Background: the hub of a driven wheel runs on two thin ball bearings. This ring keeps their outer rings apart and turns with the hub.

Requirements:
- Bearings: 90 x 115 x 13 mm, sealed, with 25 mm between their facing sides. Only the outer rings may be touched, not the seals.
- Hub: bore 114.98 mm, in which the outer rings sit tight. The part has to slide in by hand.
- Inside it stands a fixed spacer, 96 mm across, which it must not touch. That one is also 25 mm long and keeps the inner rings apart. Inner and outer rings are all held endwise.
- Load: 1.8 kN along the axis when the wheel is pushed sideways.
- Greased and closed in.
- 200 a year.

Length is the one size that matters here: 25 mm, with square faces, and equal to the fixed spacer's length within 0.02 mm. If the two differ by more than the bearings' play, the bearings are forced against each other endwise and wear out early. So the two spacers are ground to length together, as a pair, and stay together.

I turn it from S355 tube and blacken it. An outside diameter of 114.7 mm leaves 0.28 mm in the hub's bore, so the ring drops in between two pressed bearings without sticking. The bore is 109 mm. That keeps the faces on the outer rings, clear of the seals, and leaves 6.5 mm all round to the fixed spacer.

The wall is then 2.85 mm, with a section of about 1000 mm². A side load of 1.8 kN puts 1.8 N/mm² on it, so strength plays no part. Small chamfers on all edges keep the ring from catching as it slides in.

The model, in CadQuery:

```python
"""Outer spacer."""

import cadquery as cq

CHAMFER = 0.5
AXLE_END = -20
BEARING_W = 13
OUTSIDE = 114.7
INSIDE = 109
LOW, HIGH = AXLE_END + BEARING_W, 18


def make_outer_spacer():
    return (
        cq.Workplane("XY", origin=(0, 0, LOW))
        .circle(OUTSIDE / 2)
        .circle(INSIDE / 2)
        .extrude(HIGH - LOW)
        .faces("|Z")
        .edges()
        .chamfer(CHAMFER)
    )


result = make_outer_spacer()
```
